Two joints of a robot arm are each driven by a toothed belt onto the hollow input shaft of a reducer. This is the driven pulley; 2,000 a year.

Measured from the shaft's end face:
- Shaft: 54 mm outside, 36 mm bore, six M4 threads on a 45 mm circle.
- Belt: HTD 5M, 15 mm wide, middle at 28 mm. 40 teeth. The motor's pulley has flanges.
- In one joint the pulley reaches through a 58 mm hole in a casting. Beyond it a ring of screw heads stands up to 14.5 mm, its inner edge 31.7 mm from the axis.
- In the other joint a cable sleeve, 31 mm across, passes right through.
- Up to 4,300 rpm and 7 N m peak, with frequent reversals.
- Enclosed and dry.

Seen from the arm, the pulley's inertia counts times the square of the reducer's ratio, so weight at the rim costs acceleration. I use 6061-T6, a third of steel's density. It is turned, and the 40 grooves are cut on the mill.

Forty teeth give 62.5 mm over the tips. The belt's back would foul the screw heads, so the teeth start only at 20 mm, on a 53 mm hub that passes the 58 mm hole with 2.5 mm to spare all round. The toothed face is 15.7 mm wide for the 15 mm belt, without flanges, since the motor's pulley guides it.

A 2 mm pilot centres the pulley in the shaft's bore. The 33 mm bore clears the cable sleeve by 1 mm.

Six M4 screws go through the whole hub. Their heads sit in a recess 6.5 mm deep, so nothing stands past the teeth; between recess and groove roots 2.1 mm of wall remains.

The part in CadQuery (millimetres):

```python
"""Input pulley 32."""

import math
import cadquery as cq

# Strain wave reducer, hollow hat unit 32
SHAFT = 54
BORE = 36
SHAFT_PCD = 45
SHAFT_N = 6
CLEAR = 4.5  # M4 screws

# HTD belt drive
PITCH = 5
DRIVEN = 40

# ISO 13050 H5M: the pulley's flared groove with its rounded tips
LAND = 0.57  # inside the pitch line
GROOVE_R = 1.62
GROOVE_H = 2.16
TIP_R = 0.48
FLARE = 6

PILOT = 2  # depth of a locating pilot
FIT = 0.03  # a pilot is this much under its H7 bore
LEAD = 0.3  # lead-in of the pilot
MIDDLE, FACE, PULLEY_BORE, RECESS = 28, 15.7, 33, 6.5  # belt's middle, face, bore, recess

# Heights of the teeth's two ends and of the screws' seat
low = MIDDLE - FACE / 2
top = MIDDLE + FACE / 2
seat = top - RECESS

tip = DRIVEN * PITCH / (2 * math.pi) - LAND
pilot_r = (BORE - FIT) / 2
r = SHAFT / 2 - 0.5


def polar(radius, degrees):
    return radius * math.cos(math.radians(degrees)), radius * math.sin(math.radians(degrees))


def groove_profile():
    """One groove about x, anticlockwise from tip to tip, closed outside the pulley."""
    root = cq.Vector(tip - GROOVE_H + GROOVE_R, 0)
    along, into = cq.Vector(*polar(1, FLARE)), cq.Vector(*polar(1, FLARE + 90))
    foot = root + into * (GROOVE_R + TIP_R)
    nose = foot + along * (math.sqrt((tip - TIP_R) ** 2 - foot.dot(into) ** 2) - foot.dot(along))
    out = nose.normalized()
    points = [root + into * GROOVE_R] + [nose + way.normalized() * TIP_R for way in (into * -1, out - into, out)]
    left = [(p.x, p.y) for p in points]
    right = [(x, -y) for x, y in left]
    return (
        cq.Workplane("XY", origin=(0, 0, low))
        .moveTo(*right[3])
        .threePointArc(right[2], right[1])
        .lineTo(*right[0])
        .threePointArc((root.x - GROOVE_R, 0), left[0])
        .lineTo(*left[1])
        .threePointArc(left[2], left[3])
        .lineTo(left[3][0] + 1, left[3][1])
        .lineTo(right[3][0] + 1, right[3][1])
        .close()
    )


blank = (
    cq.Workplane("XZ")
    .polyline([
        (pilot_r - LEAD, -PILOT),
        (pilot_r, LEAD - PILOT),
        (pilot_r, 0),
        (r, 0),
        (r, low),
        (tip, low),
        (tip, top),
        (SHAFT / 2, top),
        (SHAFT / 2, seat),
        (PULLEY_BORE / 2, seat),
        (PULLEY_BORE / 2, -PILOT),
    ])
    .close()
    .revolve(360, (0, 0), (0, 1))
)

# HTD grooves
groove = groove_profile().extrude(top - low).val()
grooves = (
    cq.Workplane("XY")
    .polarArray(0, 0, 360, DRIVEN)
    .eachpoint(lambda place: groove.moved(place))
)

# screws
screws = (
    cq.Workplane("XY", origin=(0, 0, seat))
    .polarArray(SHAFT_PCD / 2, 0, 360, SHAFT_N)
    .circle(CLEAR / 2)
    .extrude(-(seat + PILOT))
)

result = blank.cut(grooves).cut(screws)
```
